Please design the plate that closes a service window in the underside of a rack console. The window is 76 x 52 mm with 4 mm corners, in a 1 mm steel floor. Through it the factory plugs in the last leads, and a repairer reaches them again. Tapped M2.5 holes wait in the floor on the window's long centre line, 43 mm either side of its middle. Plate and screw heads (0.9 mm high, 5 mm across) must stay within the 2.5 mm between the floor and the console's lowest plane. It carries no load beyond handling, in indoor air. There are two windows per console, so 60,000 a year.

With 2.5 mm of room and no load, a flat plate is enough: 0.8 mm sheet plus the 0.9 mm heads takes 1.7 mm.

It measures 98 x 62 mm. That laps the window by 5 mm along its long sides and by 11 mm at the ends, where the screws need the room. The holes are 2.9 mm, which gives the M2.5 screws 0.4 mm of play, and their centres lie 6 mm from the plate's ends.

The material is galvanised DX51D. The coil brings its own zinc, so nothing has to be plated after cutting. A die pierces the two holes and blanks the outline in one pass, and tumbling takes off the burrs that would cut fingers or leads. The plate is symmetrical, so it fits either way round.

CAD program (CadQuery, mm):

```python
"""Hatch. Goes on last, once all leads are plugged into the controller's underside"""

import cadquery as cq

SIDES = (1, -1)
HATCH = (76, 52)
HATCH_LAP = (11, 5)
HATCH_T = 0.8
HATCH_HOLES = [s * (HATCH[0] / 2 + 5) for s in SIDES]

HATCH_PLATE = (HATCH[0] + 2 * HATCH_LAP[0], HATCH[1] + 2 * HATCH_LAP[1], 4)

result = (
    cq.Workplane("XY")
    .rect(HATCH_PLATE[0], HATCH_PLATE[1])
    .extrude(HATCH_T)
    .edges("|Z")
    .fillet(HATCH_PLATE[2])
    .cut(
        cq.Workplane("XY")
        .pushPoints([(x, 0) for x in HATCH_HOLES])
        .circle(2.9 / 2)
        .extrude(HATCH_T)
    )
)
```
